A track hub turns on a fixed steel spindle in gritty oil sludge. Its lip seal needs a running surface that can be replaced. Distances run along the spindle from the inner bearing's face toward the frame.

- Spindle: 70 mm diameter, with a shoulder at 12 mm. The sleeve is clamped between that shoulder and the bearing.
- Double lip seal in the hub: 80 × 105 × 7.5 mm, lying from 1.8 to 9.3 mm.
- The hub ends at 11.3 mm. A recess in that end, 108 mm in diameter, has its floor at 9.3 mm.
- Hub speed about 20 rpm, in both directions.
- No oil may pass between sleeve and spindle.
- Keep coarse grit away from the lip.
- 60 a year.

Grit wears a seal's track long before speed does, so the surface must be hard and must not rust. Stainless 420 gives both. The sleeve is turned and bored, hardened, and ground on its land.

The land is 80 mm in diameter and 9.9 mm long, which covers the whole seal. Beyond it a flange of 106.8 mm dips into the hub's recess. It leaves a gap of 0.6 mm at the rim and at the face, a narrow bent path that holds coarse grit back from the lip.

The bore clears the spindle by 0.1 mm, so the sleeve slides on. At the bearing end it widens to 72.4 mm over 2.1 mm for a 1.5 mm O-ring, which shuts the leak path along the spindle. The overall length of 12 mm fills the space between shoulder and bearing.

The model, in build123d:

```python
"""Hub sleeve."""

from functools import cache
from build123d import *

EDGE = 0.5  # lead-in on turned corners
SQUEEZED = 0.8
CORD, CORD_ROOM = 1.5, 2.1  # the small O-rings, and the width of their grooves
CORD_STEP = 2 * SQUEEZED * CORD  # their grooves' depth, on the diameter


def steps(start, *runs, bore=False, edge=EDGE):
    """The (radius, z) outline of a stepped shaft or bore, from runs of (diameter, z at its end), with chamfered corners."""
    way, line, z0 = (1 if bore else -1), [], start
    for k, (d, z1) in enumerate(runs):
        proud = [not 0 <= n < len(runs) or way * (runs[n][0] - d) > 2 * edge for n in (k - 1, k + 1)]
        line += [(d / 2 + way * edge, z0), (d / 2, z0 + edge)] if proud[0] and edge else [(d / 2, z0)]
        line += [(d / 2, z1 - edge), (d / 2 + way * edge, z1)] if proud[1] and edge else [(d / 2, z1)]
        z0 = z1
    return line


GUARD_SINK, GUARD_LAP, GUARD_GAP = 2, 3, 0.6  # each lip seal lies sunk behind the flange of its sleeve, whose narrow gap keeps grit off the lip


def seal_land(seal, shaft, face, length):
    """A hardened sleeve for a lip seal to run on, with a guard flange that dips into the housing's face; an O-ring in its first end shuts the gap round the shaft."""
    return (steps(0, (seal[0], face - GUARD_SINK + GUARD_GAP), (seal[1] + GUARD_LAP - 2 * GUARD_GAP, length)),
            steps(0, (shaft + CORD_STEP, CORD_ROOM), (shaft + 0.1, length), bore=True, edge=0.3))


HUB_BEARING, HUB_BEARINGS_Y, HUB_SEAL = (70, 100, 20, 16), (78, 102), (80, 105, 7.5)  # 32914
HUB_IN = 66.7
PILOT_END = 66
HUB_SLEEVE = seal_land(HUB_SEAL, HUB_BEARING[0], HUB_BEARINGS_Y[0] - HUB_IN, HUB_BEARINGS_Y[0] - PILOT_END)


def half_section(outside, inside=()):
    """Half the cut through a turned piece. A bore that stops short of the far end is blind."""
    first, last = outside[0][1], outside[-1][1]
    back = list(inside)[::-1] if inside and inside[-1][1] >= last else [(0, last), (0, inside[-1][1] if inside else first), *list(inside)[::-1]]
    with BuildSketch(Plane.XZ) as cut:
        Polygon(*outside, *back, align=None)
    return cut.sketch


def plain_turned(outside, inside=()):
    with BuildPart() as piece:
        revolve(half_section(outside, inside), Axis.Z)
    return piece.part


@cache
def make_hub_sleeve():
    return plain_turned(*HUB_SLEEVE)


result = make_hub_sleeve()
```
